- Turns handwheel torque into thrust on a valve's disc holder, and lifts the holder again.
- Datum: the floor of the holder's socket, valve shut; up positive.
- Holder: the socket takes a head of up to 33 mm. A lock nut above the head has a 25.8 mm bore from 7.4 to 31 mm, and must leave 0.4 mm of end play.
- Bonnet: 1-6 stub Acme female, 22.9 mm bore, from 73.3 to 111 mm. Then a 35 mm pocket, a 22.5 mm guide from 171 to 180 mm, and packing for a 22.2 mm shank up to 200 mm.
- Handwheel: hub from 251.5 to 269 mm with a 16 mm square hole; above it a 0.8 mm plate and an M14 nut 14 mm high.
- Travel: 42.7 mm up, end play included.
- Loads: 36 N m and 9.7 kN of thrust; hot boiler water.
- 3,000 a year.

One bar does everything here, so I turn it from free-cutting phosphor bronze C544 and mill the square. It enters the bonnet from below: the 22.2 mm shank passes the 22.9 mm thread bore.

Brass C360 would turn a little faster, but it wouldn't last here: about 35% of it is zinc, which hot boiler water leaches out, and the weak, porous stem that is left can break. C544 has only about 4% zinc.

- **Foot:** a 32 mm collar ends at 7 mm, giving the 0.4 mm of play. A 12 mm pad carries the thrust at a small radius, so little friction reaches the holder. It bears at 86 MPa.
- **Journal:** 25.4 mm, inside the lock nut.
- **Thread:** from 40 to 112 mm. It fills the bonnet's thread when shut and still overlaps 28.3 mm when open.
- **Thrust:** 9,700 / 387 mm² = 25 MPa at the 22.2 mm neck.
- **Square:** 15.9 mm and 13.5 mm long, 43 MPa in shear at 36 N m. It stops below the hub's top, so the nut clamps the hub on the shoulder at 251.5 mm.
- **Tip:** M14, with an 11 mm undercut below the thread.

CAD program (CadQuery, mm):

```python
"""Stem, of phosphor bronze C544. Heights (_Z) count from 26 mm below the brief's datum, so the socket's floor is at SOCKET_Z; up is positive in both."""

import math
import cadquery as cq

INCH = 25.4
TIP_D = 14
LEAD_IN = 1.5
ACME_D = INCH
ACME_PITCH = INCH / 6
ACME_MALE = (ACME_D, 22.4, 1.75, 29, ACME_PITCH)
SOCKET_Z = 26
STEM_D, STEM_TOP_Z = 22.2, 314
PAD_D, PAD, STEM_COLLAR_D, STEM_COLLAR_Z, JOURNAL_Z = 12, 1, 32, 33, 54
ACME_FROM_Z = 66
ACME_TO_Z = 138
ACME_LEAD_IN = 2
SQUARE = 15.9
SQUARE_CORNER_D = 21
TIP_NECK_D = 11
TIP_NECK = 4
WHEEL_Z = 284.5
HUB_UNDER = 7
HUB_TOP = 10.5
HUB_Z, MARKER_Z = WHEEL_Z - HUB_UNDER, WHEEL_Z + HUB_TOP
SQUARE_TOP_Z = MARKER_Z - TIP_NECK


def section(*points):
    """Half of a round piece's section, through (diameter, height) corners and back along the axis."""
    corners = [(0, points[0][1]), *[(d / 2, z) for d, z in points], (0, points[-1][1])]
    return cq.Workplane("XZ").polyline(corners).close()


def flat_ring(outside, hole, high, z=0):
    return cq.Workplane("XY").workplane(offset=z).circle(outside / 2).circle(hole / 2).extrude(high)


def cut_helix(body, groove, z, low, high):
    """Cuts the whole turns of a groove that reach between two heights; one of them starts on +x at z."""
    mouth_d, root_d, tip, angle, pitch = groove
    deep = (mouth_d - root_d) / 2 + math.copysign(0.05, mouth_d - root_d)
    half = tip / 2 + abs(deep) * math.tan(math.radians(angle / 2))
    root = root_d / 2
    turn = (
        cq.Workplane("XZ")
        .polyline([(root, -tip / 2), (root + deep, -half), (root + deep, half), (root, tip / 2)])
        .close()
        .sweep(cq.Wire.makeHelix(pitch, pitch, root), isFrenet=True)
    )
    for k in range(math.floor((low - z) / pitch), math.ceil((high - z) / pitch)):
        body = body.cut(turn.translate((0, 0, z + k * pitch)))
    return body


STEM_FOOT = [(PAD_D, SOCKET_Z), (STEM_COLLAR_D, SOCKET_Z + PAD), (STEM_COLLAR_D, STEM_COLLAR_Z)]
STEM_SCREW = [(STEM_D, ACME_FROM_Z - ACME_LEAD_IN), (ACME_D, ACME_FROM_Z)]
STEM_SHANK = [(STEM_D, HUB_Z), (STEM_D, ACME_TO_Z + ACME_LEAD_IN), (ACME_D, ACME_TO_Z)]
STEM_TIP = [(TIP_D - 2 * LEAD_IN, STEM_TOP_Z), (TIP_D, STEM_TOP_Z - LEAD_IN), (TIP_D, SQUARE_TOP_Z), (SQUARE_CORNER_D, SQUARE_TOP_Z), (SQUARE_CORNER_D, HUB_Z)]

stem = section(
    *STEM_FOOT,
    (ACME_D, STEM_COLLAR_Z),
    (ACME_D, JOURNAL_Z),
    (STEM_D, JOURNAL_Z),
    *STEM_SCREW,
    *STEM_SHANK[::-1],
    *STEM_TIP[::-1],
).revolve(360, (0, 0, 0), (0, 1, 0))
stem = cut_helix(stem, ACME_MALE, ACME_FROM_Z, ACME_FROM_Z - ACME_LEAD_IN, ACME_TO_Z + ACME_PITCH)
stem = stem.cut(flat_ring(STEM_D, TIP_NECK_D, TIP_NECK, SQUARE_TOP_Z))
around_square = (
    cq.Workplane("XY")
    .workplane(offset=HUB_Z)
    .circle(STEM_D)
    .rect(SQUARE, SQUARE)
    .extrude(SQUARE_TOP_Z - HUB_Z)
)
stem = stem.cut(around_square)

result = stem
```
